In a robot's waist, four flat cables stand on edge in a ring-shaped chamber and roll from its outer wall onto a drum as the arm turns. Something must keep both coils in place and travel round with the bends between them.

Heights are from the chamber's floor:
- Outer coil: from radius 71.5 in to 69.1. Inner coil: from radius 49.3 out to 51.7. Cables are 14 mm wide and 0.6 thick.
- The four bends, of about R10, lie close together, between 140° and 160° with the arm ahead, and must pass from coil to coil.
- The floor has a round track, radius 56 to 64 and 1.5 mm deep.
- The drum's flange, out to radius 57.5, has its underside at 14.6.
- Travel is 75° each way, driven by the soft cables alone.

Two a year, run dry.

The cables themselves must push this part, so it has to be light and slide dry. PA12 does both, and powder printing makes an open ring without a tool.

The ring is 7 mm wide on a radius of 60, which leaves 0.5 mm on each side in the track. It stands about 5 mm off the coils, so they can loosen a little as they roll but cannot fall across the chamber.

Its height is 15.6 mm: 1.5 in the track and 14.1 above the floor. That backs nearly the whole width of the cables and stays 0.5 mm under the drum's flange.

The mouth spans 20° between the centres of its round ends, from 144° to 164°, a gap of about 14 mm. The bends pass through it and push on one end or the other. Those ends have a radius of 3.5 mm, and the top and bottom edges a chamfer of 0.5, so nothing sharp rubs on the cables.

CAD program (CadQuery, mm):

```python
"""Loop guide. An open ring that keeps the flat cables on the wall and on the drum. Their bends lie in its mouth, and take it round its track under the drum's flange.
Here z is from the underside of the robot's base: the chamber's floor lies at z = 107."""

import math

import cadquery as cq

RING_Z = 104
CHAMBER_Z = RING_Z + 3
LOOP_AT = 140
LOOP_GUIDE_R = 60
LOOP_GUIDE_W = 7
LOOP_MOUTH = (4, 24)
LOOP_TRACK_DEPTH = 1.5
CABLE_DRUM_FLANGE = (57.5, 2.4)
TURRET_Z = (124, 155)


def polar(radius, angle):
    return radius * math.cos(math.radians(angle)), radius * math.sin(math.radians(angle))


floor = CHAMBER_Z - LOOP_TRACK_DEPTH
start = LOOP_AT + LOOP_MOUTH[1]
end = LOOP_AT + 360 + LOOP_MOUTH[0]
middle = (start + end) / 2
outer = LOOP_GUIDE_R + LOOP_GUIDE_W / 2
inner = LOOP_GUIDE_R - LOOP_GUIDE_W / 2

guide = (
    cq.Workplane("XY", origin=(0, 0, floor))
    .moveTo(*polar(outer, start))
    .threePointArc(polar(outer, middle), polar(outer, end))
    .tangentArcPoint(polar(inner, end), relative=False)
    .threePointArc(polar(inner, middle), polar(inner, start))
    .tangentArcPoint(polar(outer, start), relative=False)
    .close()
    .extrude(TURRET_Z[0] - CABLE_DRUM_FLANGE[1] - 0.5 - floor)
    .faces("|Z")
    .edges()
    .chamfer(0.5)
)

result = guide
```
